Please design the plate that holds the side cutter's drive on its mast. Datum: the motor's axis for x (positive down the mast), the mast's face for z, the motor's mounting face for y.

- Motor at x = 0, z = 38: boss 19 mm, four M3 on a 28 mm circle at 45°.
- Guide block on the other side: M5 at x = 79 and 125, z = 24 and 52.
- Crank housing, same side: M4 points at x = −14, z = 13.5 and 62.5; x = 60, z = 19 and 57.
- Crank cover: M4 at x = 36, z = 17.5 and 58.5.
- Mast: 20 mm wide, M5 nuts at x = 40 and 120, y = −13, on the motor's side.

If the blade jams, 970 N acts along x at y = 16, z = 38, the push rod's line. Housing and cover must come off from their own side alone. Outdoors; 20 a year.

Everything mounts on one upright face and one foot, so a single bend does it. I use 3 mm 5052-H32, laser-cut, which takes the 4 mm inside radius without trouble.

The web is 155 x 70 mm and the foot reaches 24 mm out, enough to cover the mast's face. The foot turns to the motor's side, under the motor, and leaves the other side free for crank and guide.

Six 4 mm holes take pressed-in flush studs, so housing and cover are undone from their own side. The lowest hole's edge is at z = 11.5, and the bend ends at 7, so the studs sit in flat sheet.

The jam force runs parallel to the web. It tips the plate on the mast with 970 N x 38 mm = 37 N m; over the 80 mm between the foot's screws that is a pull of about 460 N on one of them. The force also runs 29 mm beside the line of these screws and turns the plate on the mast with 970 N x 29 mm = 28 N m, or 350 N sideways on each. With each screw's half of the 970 N that makes about 600 N across it, or 42 MPa in an M5 thread's 14.2 mm², which a stainless screw bears easily. The boss hole is 19.5, with clearance, because the housing centres on the boss itself.

The part in FreeCAD (millimetres):

```python
"""Plate for the side cutter's drive. x runs down the mast from the plate's upper end, so the motor's axis lies at x = 22; y and z are as in the brief."""

import math
import FreeCAD as App
import Part
from FreeCAD import Vector

CLEAR = {3: 3.4, 4: 4.5, 5: 5.5}  # clearance holes
STUD = 4  # flush studs, and the holes that they are pressed into
SHEET, BEND_R = 3, 4  # thickness, and inside radius of the bend
PLANET_RING = 28
PLANET_HOLES = [(PLANET_RING / 2 * math.cos(math.radians(a)), PLANET_RING / 2 * math.sin(math.radians(a))) for a in (45, 135, 225, 315)]
BOSS_HOLE = 19.5
CELL = 20
PLATE_L, PLATE_H, PLATE_FLANGE, MOUNT_Y, PLATE_SCREWS = 155, 70, 24, -13, (62, 142)
CARRIER_Z = 11
BLADE_Z = CARRIER_Z + CELL
BLADE_T = 1.5
DRIVE_FLOAT = 0.5
DRIVE_BUSH_L = SHEET + 2 * DRIVE_FLOAT
MOTOR_X, ROD_Z = 22, BLADE_Z + 2 * BLADE_T + DRIVE_BUSH_L
GUIDE_X = 124
GUIDE_HOLES = (46, 28)
HOUSING_STUDS = [(-14, -24.5), (-14, 24.5), (60, -19), (60, 19)]  # from the crank's axis
COVER_STUDS = [(36, -20.5), (36, 20.5)]


def bent_angle(foot, height):
    """The section of a sheet with one bend, its outer corner at the origin: the foot along -y, the web along +z."""
    r = BEND_R + SHEET

    def on_bend(radius):
        return Vector(0, -r + radius * math.cos(math.pi / 4), r - radius * math.sin(math.pi / 4))

    web = Part.makePolygon([Vector(0, 0, r), Vector(0, 0, height), Vector(0, -SHEET, height), Vector(0, -SHEET, r)])
    inside = Part.Arc(Vector(0, -SHEET, r), on_bend(BEND_R), Vector(0, -r, SHEET)).toShape()
    flange = Part.makePolygon([Vector(0, -r, SHEET), Vector(0, -foot, SHEET), Vector(0, -foot, 0), Vector(0, -r, 0)])
    outside = Part.Arc(Vector(0, -r, 0), on_bend(r), Vector(0, 0, r)).toShape()
    return Part.Face(Part.Wire(web.Edges + [inside] + flange.Edges + [outside]))


def plate_openings():
    """The holes in a cutter plate's web, as (x, z) and diameter: for the motor, and for the guide block's screws."""
    return [([(MOTOR_X, ROD_Z)], BOSS_HOLE), ([(MOTOR_X + x, ROD_Z + z) for x, z in PLANET_HOLES], CLEAR[3]),
            ([(GUIDE_X + i * GUIDE_HOLES[0] / 2, ROD_Z + k * GUIDE_HOLES[1] / 2) for i in (-1, 1) for k in (-1, 1)], CLEAR[5])]


PLATE_STUDS = [(MOTOR_X + x, ROD_Z + z) for x, z in HOUSING_STUDS + COVER_STUDS]

plate = bent_angle(PLATE_FLANGE + SHEET, PLATE_H).translated(Vector(0, SHEET, 0)).extrude(Vector(PLATE_L, 0, 0))
holes = [Part.makeCylinder(CLEAR[5] / 2, SHEET + 2, Vector(x, MOUNT_Y, -1)) for x in PLATE_SCREWS]
for points, d in (*plate_openings(), (PLATE_STUDS, STUD)):
    holes += [Part.makeCylinder(d / 2, SHEET + 2, Vector(x, -1, z), Vector(0, 1, 0)) for x, z in points]
plate = plate.cut(holes)

result = plate
Part.show(result)
```
